Six UV tubes lie side by side over a flat pan and light a gel from below, at 312 nm. Midway between tubes the gel gets less light, while much of what the tubes send down is lost. Design a reflector for the pan's floor that sends this light up through the gaps. There is one per gap, five in a table, 1500 a year.

The tubes are 16 mm thick and 36 mm apart, with axes 16 mm above the floor. Lamp holders, 18 mm wide and centred on the tubes, begin 144.6 mm either side of the middle.

Each reflector is held at two M3 threads in the floor, one under each neighbouring tube. Looking across the tubes, from either side, they are 80 mm left of the middle under the nearer tube and 80 mm right under the farther. Along the centre of a gap, screw ends stand up to 3 mm out of the floor.

It carries only itself, at up to 60 °C and under constant UV.

I fold an inverted V from 1 mm aluminium 5052-H32, left bare, because paint would absorb much of the UV. This grade takes the tight bends.

The sides slope at 20 degrees. Light from a tube's axis meets the middle of a side at about 42 degrees from vertical, and the slope turns it by 40, so it leaves within some 2 degrees of straight up, between the tubes. A flat floor would throw it off sideways.

The V is 24 mm wide and 5.3 mm high, and clears the screw ends beneath it by about 1 mm. Being wider than the 18 mm between lamp holders, it has to stop before them: at 280 mm long it leaves 4.6 mm at each end.

Each side has one 12 mm wide screw tab, toward opposite ends. The tabs reach 22.3 mm from the ridge's centre, past the tube's line at 18. Placed level with each other, the tabs of neighbouring ridges would overlap.

The model, in OpenSCAD:

```openscad
/*
Reflector ridge. An inverted V between two tubes, with a screw tab on each side.
*/

$fn = 96;

THIN = 1;
CLEAR_M3 = 3.4;
TUBE_PITCH = 36;
RIDGE_L = 280;
RIDGE_LEG = 12;
RIDGE_SLOPE = 20;
RIDGE_TAB_X = 80;
TAB_W = 12;
TAB_L = 10;
BOTH = [1, -1];

root = RIDGE_LEG * cos(RIDGE_SLOPE) + 3 * THIN * sin(RIDGE_SLOPE);

// Centres of the bends, as [y, z]
tab_bend = [-root, 2 * THIN];
top_bend = [0, 2 * THIN + RIDGE_LEG * sin(RIDGE_SLOPE) - 3 * THIN * cos(RIDGE_SLOPE)];

// A point at radius r, with the angle a measured clockwise from straight up
function polar(centre, r, a) = centre + r * [sin(a), cos(a)];

function arc(centre, r, from, to) =
    let (steps = ceil(abs(to - from) * $fn / 360))
    [for (i = [0 : steps]) polar(centre, r, from + (to - from) * i / steps)];

function opposite(p) = [-p[0], p[1]];


// A [y, z] profile drawn out along x
module strip(length) {
    rotate([90, 0, 90])
        linear_extrude(length, center = true)
            children();
}

// Round holes through the tabs
module holes(d, reach = 6) {
    for (s = BOTH)
        translate([s * RIDGE_TAB_X, s * TUBE_PITCH / 2, THIN])
            cylinder(d = d, h = 2 * reach, center = true);
}

// A screw tab and the curved metal that joins it to its leg
module tab() {
    translate([-RIDGE_TAB_X, 0, 0])
        strip(TAB_W)
            polygon(concat(
                [[-root - TAB_L, 0]],
                arc(tab_bend, 2 * THIN, 180, 180 - RIDGE_SLOPE),
                arc(tab_bend, THIN, 180 - RIDGE_SLOPE, 180),
                [[-root - TAB_L, THIN]]
            ));
}

// Both legs and the bend along the top
module legs() {
    upper = polar(tab_bend, THIN, 180 - RIDGE_SLOPE);
    lower = polar(tab_bend, 2 * THIN, 180 - RIDGE_SLOPE);
    strip(RIDGE_L)
        polygon(concat(
            [upper],
            arc(top_bend, 2 * THIN, -RIDGE_SLOPE, RIDGE_SLOPE),
            [opposite(upper), opposite(lower)],
            arc(top_bend, THIN, RIDGE_SLOPE, -RIDGE_SLOPE),
            [lower]
        ));
}

difference() {
    union() {
        legs();
        for (half = [0, 180])
            rotate([0, 0, half])
                tab();
    }
    holes(CLEAR_M3);
}
```
